This knob turns the diverter of a bath mixer between spout and hand shower. Heights are from the end face of the round neck, 28 mm across, that it covers.
- Diverter parts standing on that face: a collar 24.5 mm across and 1.5 mm high, then a 17 mm hexagon up to 6.5 mm.
- Spindle: plain, 7.9 mm across, up to 7.5 mm; then a 20-tooth spline, 7.6 mm over the tips and 6.9 mm at the roots, up to 18 mm.
- A separate pointer pin, 8 mm across with an M4 stud 7 mm long, seats 13 mm from the axis at height 21.5 mm.
- Turns 180 degrees, by wet fingers.
- Hides the diverter, stays on when pulled, comes off for service.
- Bright chrome look; 5,000 a year.

The knob continues the neck's 28 mm diameter and runs 0.5 mm clear of its face. It is turned from CW617N brass and chromed.

A skirt 25.4 mm inside and 7 mm deep covers the collar and the hexagon. Beyond it a broached spline, 0.12 mm larger than the spindle's, takes the turning force without slip. The 7 mm pilot hole runs 7 mm past the spline's end, so the broach's chips have somewhere to go.

An M4 set screw bears on the spline from one side and stops the knob pulling off. It sits below the surface, opposite the pin, where it is out of sight when the pin points up.

The pin's M4 hole is counterbored to 8.1 mm, so the pin's shoulder seats inside the knob and its thin stud is not left to take side pushes alone. The knob is 31.5 mm long, which leaves about 5 mm of solid metal beyond the pilot.

CAD program (OpenSCAD, mm):

```openscad
// Knob. z = 0 is the rim of its skirt, 0.5 mm above the neck's end face; z runs away from the neck.

$fn = 96;

KNOB_D = 28;
KNOB_L = 31.5;
PIN_Z = 21;
PIN_D = 8;
PIN_SEAT = 13;
SKIRT_D = 25.4;
SKIRT_L = 7;
PILOT_D = 7;
PILOT_L = 25;
SPLINE_END = 18;
KNOB_SCREW_Z = 13;
// standard tap spline
SPLINE_D = 7.6;
SPLINE_ROOT = 6.9;
SPLINE_TEETH = 20;
SPLINE_PLAY = 0.12;

eps = 0.01;

// A round solid about z from a closed row of [diameter, z].
module turned(profile) {
    rotate_extrude()
        polygon([for (p = profile) [p[0] / 2, p[1]]]);
}

// A hole up from z = 0 that ends in the point of a 140 degree drill.
module drilled(d, depth) {
    turned([[0, 0], [d, 0], [d, depth], [0, depth + d / 2 * tan(20)]]);
}

module spline_outline(play = 0) {
    corners = 2 * SPLINE_TEETH;
    polygon([
        for (k = [0 : corners - 1])
            let (r = ((k % 2 == 0 ? SPLINE_D : SPLINE_ROOT) + play) / 2)
            [r * cos(360 * k / corners), r * sin(360 * k / corners)]
    ]);
}

KNOB = [[KNOB_D - 1.6, KNOB_L], [KNOB_D, KNOB_L - 0.8], [KNOB_D, 0.3], [KNOB_D - 0.6, 0]];

module spline() {
    linear_extrude(SPLINE_END)
        spline_outline(SPLINE_PLAY);
}

// M4 for the pin
module pin_hole() {
    translate([0, 0, PIN_Z])
        rotate([-90, 0, 0]) {
            cylinder(d = 4, h = PIN_SEAT + eps);
            translate([0, 0, PIN_SEAT])
                cylinder(d = PIN_D + 0.1, h = KNOB_D - PIN_SEAT);
        }
}

// M4 set screw
module screw_hole() {
    translate([0, 0, KNOB_SCREW_Z])
        rotate([90, 0, 0])
            cylinder(d = 4, h = KNOB_D);
}

difference() {
    turned(concat([[0, KNOB_L]], KNOB, [[SKIRT_D, 0], [SKIRT_D, SKIRT_L], [0, SKIRT_L]]));
    drilled(PILOT_D, PILOT_L);
    spline();
    pin_hole();
    screw_hole();
}
```
